On a slab lifter, a steel sleeve slides along a square beam and is locked by a spring-loaded pin from above. This boss stands on the sleeve and houses the pin. Heights are from the beam's top face.

- The sleeve's outer top face is at 5 mm; its wall is 4.75 mm thick, with a 17 mm hole for the boss.
- The pin's head is 11.8 mm in diameter and 13 mm long. It drops 8 mm into the beam and lifts 9.5 mm.
- Spring and pin come in a screwed gland, M16 x 1 with 6.5 mm of thread, which seats at 22 mm.
- The boss must not touch the beam.
- Side load on the pin: about 500 N, when the lifter hangs off level.
- Wet stone dust. 600 a year.

The gland's seat at 22 mm and the sleeve's face at 5 mm leave a boss 17 mm high. I turn it from 22 mm hexagon bar in S235, which welds well to the sleeve. Round the M16 thread there are still 3 mm of steel at the flats, and the hexagon's top corners are turned off.

A 16.8 mm spigot, 4 mm long, centres the boss in the sleeve's hole, so the pin lines up before welding. It ends 1 mm above the beam, clear of the sliding face.

Inside, a 12 mm bore guides the 11.8 mm head over the lowest 11 mm. Above it the thread is 8 mm deep, with a tapping hole 10 mm deep, so the gland's 6.5 mm seats on its head and not on the thread's end. The boss is zinc plated together with the arm.

CAD program (build123d, mm):

```python
"""Arm boss. z = 0 is the sleeve's top face, 5 mm above the beam's; BOSS_TOP, the top of the gland's head, is measured from the beam's middle."""

from build123d import *

DOWN = (0, 0, -1)
ON_BASE = (Align.CENTER, Align.CENTER, Align.MIN)
SLEEVE = 60
BOSS_TOP = 50
BOSS_BORE = 12
ARM_BOSS_AF, ARM_BOSS_SPIGOT, ARM_BOSS_FOOT = 22, 17, 4
GLAND_HEAD = 3
GLAND_D = 16
GLAND_PITCH = 1
GLAND_L = 6.5
GLAND_TAP, GLAND_DRILL = GLAND_L + 1.5, GLAND_L + 3.5


def turned(*profile, mode=Mode.ADD):
    """Revolves the corners (radius, z) about Z."""
    with BuildSketch(Plane.XZ) as half:
        Polygon(*profile, align=None)
    revolve(half.sketch, Axis.Z, mode=mode)


def rod(d, start, way, length, mode=Mode.ADD):
    """A round from start along way."""
    with Locations(Plane(start, z_dir=way)):
        Cylinder(d / 2, length, align=ON_BASE, mode=mode)


def bore(d, start, way, depth):
    rod(d, start, way, depth, Mode.SUBTRACT)


def hexagon(af, z, height, mode=Mode.ADD):
    with BuildSketch(Plane.XY.offset(z)) as section:
        RegularPolygon(af / 2, 6, major_radius=False)
    extrude(section.sketch, height, mode=mode)


def lock_pin_seat(spigot, foot, height):
    """The spigot under a lock boss, the bore that guides the pin, and the thread for the gland."""
    turned((0, 0), (0, -foot), (spigot / 2 - 0.6, -foot), (spigot / 2 - 0.1, 0.5 - foot), (spigot / 2 - 0.1, 0))
    Hole(BOSS_BORE / 2)
    bore(GLAND_D - GLAND_PITCH, (0, 0, height), DOWN, GLAND_DRILL)
    bore(GLAND_D, (0, 0, height), DOWN, GLAND_TAP)


ARM_BOSS_H = BOSS_TOP - GLAND_HEAD - SLEEVE / 2

with BuildPart() as part:
    hexagon(ARM_BOSS_AF, 0, ARM_BOSS_H)
    turned((0, 0), (14, 0), (14, ARM_BOSS_H - 3.5), (10.5, ARM_BOSS_H), (0, ARM_BOSS_H), mode=Mode.INTERSECT)
    lock_pin_seat(ARM_BOSS_SPIGOT, ARM_BOSS_FOOT, ARM_BOSS_H)

result = part.part
```
